An air distribution block, 50 mm wide and 64 high, has to be held beside the stainless cover of a moving head. With the block's middle as datum, the cover's side face is 38 mm to the right, and a rack passes 132 mm to the left. A tube of the head's frame runs underneath, its top 35 mm down. The block's air inlet comes out of its back 15 mm up, as a fitting 14 mm across. Two M4 screws hold the block, at 17 left and 23 down and at 17 right and 23 up. A pressure switch on top reaches 7 mm right of the datum, and its lead must pass to the rear through a grommet for a 12 mm hole. Block and fittings weigh under 1 kg. Thirty are needed yearly.

Since it is welded to a stainless cover, the plate is 304 as well, and both are passivated together. Laser cutting gives a flat blank of 125 x 170 x 4 mm. One long edge meets the cover, so the weld can be 160 mm long between the rounded corners, plenty for less than 1 kg. The other edge stays 45 mm clear of the rack. The lower edge, 33 mm down, clears the tube by 2 mm.

Four millimetres is thick enough to tap M4 directly, with more than five turns of thread, so nothing has to be held behind.

The inlet passes through a 16 mm hole, 1 mm clear all round. The lead's 12 mm hole is 22 mm right and 55 up, above the block and 9 mm clear of the switch.

The model, in build123d:

```python
"""Fitting plate. Its origin is behind the middle of the air block."""

from build123d import *

Z = Vector(0, 0, 1)
HOOD_HALF = 610
FITTING_PLATE, FITTING_AT = (125, 170, 4), (-648, -241, 1335)  # size, and the origin's place in the machine, where the cover's side face is at x = -HOOD_HALF
LEAD_HOLE = 12
LEAD_HOLE_AT = (22, 55)
AIR_BLOCK = (50, 64, 60)
AIR_BLOCK_SCREW = (17, 23)
AIR_INLET = (16, 15)
CUT, STANDING = Mode.SUBTRACT, (Align.CENTER, Align.CENTER, Align.MIN)


def facing(spot, way):
    return Plane(spot, z_dir=way).location


def bosses(d, length, way, spots, mode=Mode.ADD):
    with Locations(*[facing(spot, way) for spot in spots]):
        Cylinder(d / 2, length, align=STANDING, mode=mode)


def holes(d, depth, way, spots):
    bosses(d, depth, way, spots, CUT)


def plate(size, radius=3, middle=(0, 0)):
    with BuildSketch() as sketch:
        with Locations(middle):
            RectangleRounded(size[0], size[1], radius)
    return sketch.sketch


def diagonal(x, y):
    return [(-x, -y), (x, y)]


wide, high, thick = FITTING_PLATE
with BuildPart() as part:
    extrude(plate(FITTING_PLATE, 5, (-HOOD_HALF - FITTING_AT[0] - wide / 2, (high - AIR_BLOCK[1]) / 2 - 1)), thick)
    holes(AIR_INLET[0], thick, Z, [(0, AIR_INLET[1], 0)])
    holes(4, thick, Z, [(x, y, 0) for x, y in diagonal(*AIR_BLOCK_SCREW)])
    holes(LEAD_HOLE, thick, Z, [(*LEAD_HOLE_AT, 0)])

result = part.part
```
